Players change a guitar's 9 V battery on stage, without tools and often in the dark. The lid must stay with the guitar.

Datum: middle of the battery bay, x across from hinge to latch side, y = 0 on the flange's outer face, z along the hinge; mm.

- Bay mouth: 28.6 in x, 19.6 in z.
- Hinge pin, 2 across and 20 long, at x = -18.5, y = 2.7, between two lugs 14.4 apart.
- On the latch side the flange, 3 thick, has a mouth 13 wide that ends in a ledge at x = 22. Below it a slot gives free depth to y = -50.
- Foam presses the battery against the lid with about 4 N.
- It must shut with a push, open with one thumb, and swing right out of the way.
- Nothing may stand more than 8 above the flange.
- 6,000 a year.

One ABS moulding does it all: cover, knuckle and latch spring, with no loose piece to drop. The cover is 31 x 24 and 2 thick, so it rests on the flange all round the bay, except at the latch's mouth.

The latch is a U. A leg 1.5 thick and 12 wide goes down into the slot, turns, and comes up again past the ledge. Folded like this, about 28 mm of spring lies between cover and barb, so a thumb can bend it without straining the plastic much. The barb hooks 0.8 under the flange. Its upper face falls away by 0.6, which with 0.2 of play puts its tip 0.8 below the ledge's underside. It needs that room: both legs of the U bend, so while the barb moves in by 0.8 it also rises, by about 0.56 on shutting and 0.74 when the tab is pressed. A fall of 0.25 would leave the tip only 0.45: it could stop against the ledge's edge instead of snapping under it, and it would rub on opening. The foam can't push the latch open over this face, which slopes at 37°: under such a push the barb can move in only by rising, at about 35°, and friction easily holds the 2° between. The long slope below it presses the spring by itself on shutting. The tab stands 5 above the flange, with a lip to lift by.

The knuckle is 14 wide, 0.2 clear of each lug. Its 2.2 hole turns freely on the pin, and its 2.5 radius clears the flange by 0.2.

CAD program (FreeCAD, mm):

```python
"""Battery lid. x runs from the hinge to the latch, y = 0 lies on the flange, z is along the hinge."""

import math

import FreeCAD as App
import Part
from FreeCAD import Vector

FLANGE_H = 3
DRAFT = 1
LID_L, LID_W, LID_T = 31, 24, 2
HINGE_Y = -18.5
HINGE_Z = 2.7
KNUCKLE_R = 2.5
KNUCKLE_W = 14
KNUCKLE_HOLE = 2.2
LID_PLAY = 0.2
LATCH_W, LATCH_T, LATCH_DEEP, LATCH_R, TAB_H = 12, 1.5, 14.5, 1.8, 5  # a U spring on the lid, whose free leg ends in a thumb tab
LEDGE_Y = 22
BARB = 0.8
BARB_FALL = 0.6  # the barb rises as it is pressed in, by up to 0.74; this and LID_PLAY give its tip 0.8 of room
LATCH_Y = LEDGE_Y - LID_PLAY - LATCH_T / 2


def rounded(corners, z):
    """The edges of a closed line through corners (x, y, radius) at height z, which starts at a sharp one."""
    first = last = Vector(corners[0][0], corners[0][1], z)
    edges = []
    for before, (x, y, r), after in zip(corners, corners[1:], corners[2:] + corners[:1]):
        p = Vector(x, y, z)
        if not r:
            edges.append(Part.makeLine(last, p))
            last = p
            continue
        a = (Vector(before[0], before[1], z) - p).normalize()
        b = (Vector(after[0], after[1], z) - p).normalize()
        half = a.getAngle(b) / 2
        start, end = [p + d * (r / math.tan(half)) for d in (a, b)]
        mid = p + (a + b).normalize() * (r / math.sin(half) - r)
        edges.append(Part.makeLine(last, start))
        edges.append(Part.Arc(start, mid, end).toShape())
        last = end
    edges.append(Part.makeLine(last, first))
    return edges


def directions(path):
    """The unit vectors of the runs between the corners of path."""
    points = [Vector(x, y, 0) for x, y, _ in path]
    return [(q - p).normalize() for p, q in zip(points, points[1:])]


def shifted(path, runs_in, runs_out, off):
    """The corners of path, moved to its left by off."""
    side = []
    for (x, y, r), a, b in zip(path, runs_in, runs_out):
        k = off / (1 + a.dot(b))
        radius = r - math.copysign(off, off * a.cross(b).z) if r else 0
        side.append((x - (a.y + b.y) * k, y + (a.x + b.x) * k, radius))
    return side


def strip(path, thick):
    """The corners of a strip that is bent along path."""
    runs = directions(path)
    right, left = [shifted(path, runs[:1] + runs, runs + runs[-1:], off) for off in (-thick / 2, thick / 2)]
    return right + left[::-1]


def rectangle(x, y, length, width):
    """The corners of a rectangle around (x, y)."""
    dx, dy = length / 2, width / 2
    return [(x - dx, y - dy, 0), (x + dx, y - dy, 0), (x + dx, y + dy, 0), (x - dx, y + dy, 0)]


def drafted(base, top):
    """The solid between two outlines whose edges pair up; a vertex in base opens into an arc in top."""
    faces = [Part.Face(Part.Wire([e for e in base if e.ShapeType == "Edge"])), Part.Face(Part.Wire(top))]
    for low, high in zip(base, top):
        a, b = low.Vertexes[0].Point, low.Vertexes[-1].Point
        c, d = high.Vertexes[0].Point, high.Vertexes[-1].Point
        if isinstance(high.Curve, Part.Circle):
            sweep = math.degrees(high.LastParameter - high.FirstParameter)
            faces.append(Part.makeLine(a, c).revolve(high.Curve.Center, high.Curve.Axis, sweep))
        else:
            faces.append(Part.Face(Part.makePolygon([a, b, d, c, a])))
    return Part.makeSolid(Part.makeShell(faces))


def tapered(corners, height, taper):
    """A prism on counterclockwise corners, drawn in by taper degrees."""
    runs = directions(corners + corners[:1])
    inset = height * math.tan(math.radians(taper))
    top = shifted(corners, runs[-1:] + runs[:-1], runs, inset)
    return drafted(rounded(corners, 0), rounded(top, height))


def knuckle_plan(z):
    """The outline of the knuckle and its foot at height z, drawn in by the draft."""
    inset = z * math.tan(math.radians(DRAFT))
    r = KNUCKLE_R - inset
    low = HINGE_Z - r
    high = HINGE_Z - KNUCKLE_R + LID_T - LID_PLAY - inset
    end = HINGE_Y + KNUCKLE_R + 1 - inset
    start = Vector(HINGE_Y, low, z)
    corner = Vector(HINGE_Y + math.sqrt(r**2 - (HINGE_Z - high) ** 2), high, z)
    return [
        Part.makeLine(start, Vector(end, low, z)),
        Part.makeLine(Vector(end, low, z), Vector(end, high, z)),
        Part.makeLine(Vector(end, high, z), corner),
        Part.Arc(corner, Vector(HINGE_Y - r, HINGE_Z, z), start).toShape(),
    ]


root, hook = (LID_L - LATCH_T) / 2, -FLANGE_H - LID_PLAY
spring = [(root, LID_T / 2, 0), (root, -LATCH_DEEP, LATCH_R), (root + 3.2, -LATCH_DEEP, LATCH_R), (LATCH_Y, hook - 0.7, 3), (LATCH_Y, TAB_H, 0)]

# each piece is drawn from the middle plane up
plate = tapered(rectangle(0, LID_T / 2, LID_L, LID_T), LID_W / 2, 0.6)

# the inner corner between knuckle and foot is round in the upper half and sharp in the lower
base = knuckle_plan(0)
top = knuckle_plan(KNUCKLE_W / 2)
sharp_knuckle = Part.makeLoft([Part.Wire(base), Part.Wire(top)], True, True)

inset = KNUCKLE_W / 2 * math.tan(math.radians(DRAFT))
corner = base[2].Vertexes[-1].Point
center = corner + Vector(0, 0, KNUCKLE_W / 2)
down = Vector(0, -1, 0)
inward = (Vector(HINGE_Y, HINGE_Z, 0) - corner).normalize()
foot_end = center + down * inset
knuckle_start = center + inward * inset
corner_mid = center + (down + inward).normalize() * inset
round_top = [
    top[0],
    top[1],
    Part.makeLine(top[1].Vertexes[-1].Point, foot_end),
    Part.Arc(foot_end, corner_mid, knuckle_start).toShape(),
    Part.Arc(
        knuckle_start,
        Vector(HINGE_Y - KNUCKLE_R + inset, HINGE_Z, KNUCKLE_W / 2),
        top[0].Vertexes[0].Point,
    ).toShape(),
]
round_knuckle = drafted(base[:3] + [Part.Vertex(corner)] + base[3:], round_top)

latch = tapered(strip(spring, LATCH_T), LATCH_W / 2, 0.6)
barb = tapered(
    [(LATCH_Y - 1, hook - 5, 0), (LEDGE_Y + BARB, hook - 0.8, 0), (LEDGE_Y + BARB, hook - BARB_FALL, 0), (LEDGE_Y, hook, 0), (LATCH_Y, hook, 0)],
    LATCH_W / 2,
    0.6,
)
# a lip to lift it by
lip = tapered(
    rectangle(LATCH_Y + (LATCH_T + 0.4) / 2, TAB_H - 1.2 / 2, LATCH_T + 0.4, 1.2),
    LATCH_W / 2,
    0.6,
)
latch = latch.fuse(barb).removeSplitter().fuse(lip).removeSplitter()

upper = plate.fuse(round_knuckle).removeSplitter().fuse(latch).removeSplitter()
lower = plate.fuse(sharp_knuckle).removeSplitter().fuse(latch).removeSplitter()
lower = lower.mirror(Vector(0, 0, 0), Vector(0, 0, 1))
pin = Part.makeCylinder(KNUCKLE_HOLE / 2, 2 * KNUCKLE_W, Vector(HINGE_Y, HINGE_Z, -KNUCKLE_W))

result = upper.fuse(lower).removeSplitter().cut(pin).removeSplitter()
Part.show(result)
```
